The job is to pass 0.25 N m from a brake disc to a motor shaft that turns at up to 3,030 rpm, while the disc stays free to move 0.15 mm along the axis. Measured rearward from the shaft's shoulder, the shaft is 10.99 mm with two flats 10.1 apart, an encoder hub closes the space at 4.8 mm, and the disc, 0.5 mm thick with a 14.2 mm square hole of 3 mm corner radius, lies at 3.65 to 4.15 mm when the brake is closed and may float forward when it opens. Magnet and armature surround the hub with 14 mm bores up to 3.15 mm, the friction rings beside the disc have 18.4 mm bores, and 1,500 hubs are needed a year.

Two shapes follow from the neighbours: a round neck where the hub passes the magnet, and a square under the disc. The neck is 13 mm, 0.5 mm clear all round. The square is 14 mm and leaves the disc 0.1 mm on each side to slide. It runs from 3.4 to 4.8 mm, so the disc stays on it at both ends of its float. With 3 mm corner radii it measures 17.3 mm over the corners and clears the friction rings.

The bore has flats 10.2 mm apart, an easy slide onto the shaft. The shaft's edges bear in the bore's rounded corners, with a lever of about 1.4 mm each, and so take 250 / 2.8 = 90 N, little for steel over 4.8 mm of length. The length fills the space between shoulder and encoder hub, so the hub needs no fastener of its own.

I turn it from 11SMnPb30, mill square and bore in one set-up, and nickel-plate it.

The model, in FreeCAD:

```python
"""Brake hub."""

import FreeCAD as App
import Part
from FreeCAD import Vector

EDGE = 0.2
SHAFT_TAIL_D = 11
TAIL_FLATS = 10.2
FLATS_PLAY = 0.1
FLATS_R = 1.3
SQUARE = 14
SQUARE_R = 3
BRAKE_HUB_L = 4.8
BRAKE_HUB_NECK_D = 13
BRAKE_HUB_NECK_L = 3.4
BORE_CHAMFER = 0.7


def upright_edges(shape):
    """The straight edges parallel to Z."""
    return [e for e in shape.Edges if len(e.Vertexes) == 2
            and abs(e.BoundBox.ZLength - e.Length) < 1e-4
            and e.BoundBox.XLength < 1e-4 and e.BoundBox.YLength < 1e-4]


# round neck, chamfered at its free end
neck_r = BRAKE_HUB_NECK_D / 2
neck = Part.makeCone(neck_r - EDGE, neck_r, EDGE)
neck = neck.fuse(Part.makeCylinder(neck_r, BRAKE_HUB_NECK_L - EDGE, Vector(0, 0, EDGE)))

# rounded square, chamfered round its top
square = Part.makeBox(SQUARE, SQUARE, BRAKE_HUB_L - BRAKE_HUB_NECK_L,
                      Vector(-SQUARE / 2, -SQUARE / 2, BRAKE_HUB_NECK_L))
square = square.makeFillet(SQUARE_R, upright_edges(square))
top = max(square.Faces, key=lambda f: f.CenterOfMass.z)
square = square.makeChamfer(EDGE, top.OuterWire.Edges)

hub = neck.fuse(square).removeSplitter()

# it slides onto the shaft's flats
bore = Part.makeCylinder((SHAFT_TAIL_D + FLATS_PLAY) / 2, BRAKE_HUB_L)
bore = bore.common(Part.makeBox(TAIL_FLATS, 2 * SHAFT_TAIL_D, BRAKE_HUB_L,
                                Vector(-TAIL_FLATS / 2, -SHAFT_TAIL_D, 0)))
bore = bore.makeFillet(FLATS_R, upright_edges(bore))
hub = hub.cut(bore)

# lead-in chamfer of the bore
bore_r = TAIL_FLATS / 2 - EDGE
hub = hub.cut(Part.makeCone(bore_r + BORE_CHAMFER, bore_r, BORE_CHAMFER))

result = hub.removeSplitter()
Part.show(result)
```
